In an elbow exerciser, a swing unit turns about a centre in the air, 133 mm above the floor plate. This wall guides its two rollers on one side. Taking that centre as datum, with x level and z up, the rollers run at 100 mm radius, 31° apart. They are 22 mm in diameter, with 25 mm flanges outside the wall. The unit's arms pass 2.8 mm outside the wall, and its 12 mm drive rod sweeps through the wall's plane at 55 mm radius. The leading roller starts at 221° and the trailing one ends at 347°, anticlockwise from x; a positive stop is wanted 2° beyond each end.

The wall's outer face lies 67.2 mm from the machine's middle plane. Two cross rods with 8 mm spigots meet it at (−43, −115) and (93, −81) and line it up with the opposite wall. M5 screws come up through the floor at x −52, 6 and 64, 48 mm from the middle plane. Each roller presses with up to about 280 N in use and 1,140 N in a spasm. Indoors, 800 a year.

Rollers ask for a stiff, accurate track, and the floor asks for a foot. One bent plate of 4 mm S355 gives both. It is laser-cut, and the foot is turned inward on the brake. The spigot holes and M5 threads are then made in one jig, and the roller guide is milled last, so that bending can't pull it out of shape.

The guide is 22.1 mm wide, 0.1 mm over the roller. It spans 130°: 31° between rollers, 95° of swing and 2° beyond each end. Its closed ends are the positive stops.

Round the guide I leave a crescent from 77 to 119 mm radius, with about 12 mm of steel inside the slot and 8 mm outside. It runs down into a 134 mm long foot. The floor screws thread straight into the foot, with five turns of M5 in 4 mm, so no loose nuts are needed under the drive.

The model, in FreeCAD:

```python
"""Far cheek."""

from math import cos, radians, sin

import FreeCAD as App
import Part
from FreeCAD import Vector

PANEL_T = 1
WIDTH = 168
HALF = WIDTH / 2 - PANEL_T
BOTTOM = 10
PIVOT = (279, 143)  # the centre of the roller guides, in the air under the elbow
SWING = (-60, 35)  # between the limit switches: 0 to 120 degrees at the elbow
OVERRUN = 2  # degrees further, to the ends of the guides
ARM_IN = 70
ARC_R = 100
ROLLER_ANGLES = (256, 287)
ROLLER = (8, 22, 7)  # F608-2RS
ROLLER_FLANGE = (25, 1.5)
SPACER = (8, 12, 1)
END_PLAY = 0.3  # each side, between a roller's flange and its cheek
BAR_D = 12
SPIGOT = (8, 3.5)
CHEEK_T = 4
CHEEK_OUT = ARM_IN - SPACER[2] - ROLLER_FLANGE[1] - END_PLAY
CHEEK_IN = CHEEK_OUT - CHEEK_T
ARC_W = ROLLER[1] + 0.1
ARC_ENDS = (ROLLER_ANGLES[0] - SWING[1] - OVERRUN, ROLLER_ANGLES[1] - SWING[0] + OVERRUN)
CRESCENT_R = (77, 119)
CRESCENT_SHORT = 2  # degrees
CHEEK_X = (-61, 73)
CHEEK_HIP = 14
CHEEK_FOOT = 22
CHEEK_SCREWS_X = (-52, 6, 64)
CHEEK_SCREW_Y = 48
TIES = [(-43, -115), (93, -81)]


def polar(radius, angle, centre=(0, 0)):
    """The point at that distance and angle from centre."""
    return (centre[0] + radius * cos(radians(angle)), centre[1] + radius * sin(radians(angle)))


def upright(point):
    """The point (x, z) in the XZ plane."""
    return Vector(point[0], 0, point[1])


def arc(radius, start, end, centre=(0, 0)):
    """An arc in the XZ plane."""
    return Part.Arc(*[upright(polar(radius, angle, centre)) for angle in (start, (start + end) / 2, end)]).toShape()


def inner_side(radius, width, start, end):
    """The edges of a curved slot except its outer arc: the round end, the inner arc and the round start."""
    return [
        arc(width / 2, end, end + 180, polar(radius, end)),
        arc(radius - width / 2, end, start),
        arc(width / 2, start - 180, start, polar(radius, start)),
    ]


def guide_slot(width):
    edges = [arc(ARC_R + width / 2, *ARC_ENDS)] + inner_side(ARC_R, width, *ARC_ENDS)
    return Part.Face(Part.Wire(edges))


sole, (inner, outer) = BOTTOM - PIVOT[1], CRESCENT_R
ends = (ARC_ENDS[0] + CRESCENT_SHORT, ARC_ENDS[1] - CRESCENT_SHORT)
hip, back = sole + CHEEK_HIP, (TIES[1][0] + BAR_D, TIES[1][1] - BAR_D / 2)

# The outline, seen from the side
corners = [
    polar(outer, ends[0]),
    (CHEEK_X[0], hip),
    (CHEEK_X[0], sole),
    (CHEEK_X[1], sole),
    (CHEEK_X[1], hip),
    back,
    polar(outer, ends[1]),
]
edges = Part.makePolygon([upright(p) for p in corners]).Edges
edges += inner_side((inner + outer) / 2, outer - inner, *ends)
outline = Part.Face(Part.Wire(edges)).extrude(Vector(0, HALF, 0))
back_middle = Vector(back[0], HALF / 2, back[1])
outline = outline.makeFillet(BAR_D, [e for e in outline.Edges if e.CenterOfMass.distanceToPoint(back_middle) < 0.01])
outline = outline.cut(guide_slot(ARC_W).extrude(Vector(0, HALF, 0)))
for tie in TIES:
    outline = outline.cut(Part.makeCylinder(SPIGOT[0] / 2, HALF, upright(tie), Vector(0, 1, 0)))

# The bent sheet, seen from the end
bend_r = 2.5 * CHEEK_T
bend = (CHEEK_OUT - bend_r, sole + bend_r)


def endwise(point):
    """The point (y, z) at the low end of the sheet."""
    return Vector(-2 * outer, point[0], point[1])


def bend_arc(radius, start, end):
    return Part.Arc(*[endwise(polar(radius, angle, bend)) for angle in (start, (start + end) / 2, end)]).toShape()


foot = CHEEK_IN - CHEEK_FOOT
section = Part.Wire(
    Part.makePolygon([endwise(p) for p in [(bend[0], sole + CHEEK_T), (foot, sole + CHEEK_T), (foot, sole), (bend[0], sole)]]).Edges
    + [bend_arc(bend_r, 270, 360)]
    + Part.makePolygon([endwise(p) for p in [(CHEEK_OUT, bend[1]), (CHEEK_OUT, CHEEK_HIP), (CHEEK_IN, CHEEK_HIP), (CHEEK_IN, bend[1])]]).Edges
    + [bend_arc(bend_r - CHEEK_T, 360, 270)]
)
cheek = Part.Face(section).extrude(Vector(4 * outer, 0, 0))
cheek = cheek.common(outline)
for x in CHEEK_SCREWS_X:
    cheek = cheek.cut(Part.makeCylinder(5 / 2, CHEEK_T, Vector(x, CHEEK_SCREW_Y, sole)))  # M5

result = cheek.removeSplitter()
Part.show(result)
```
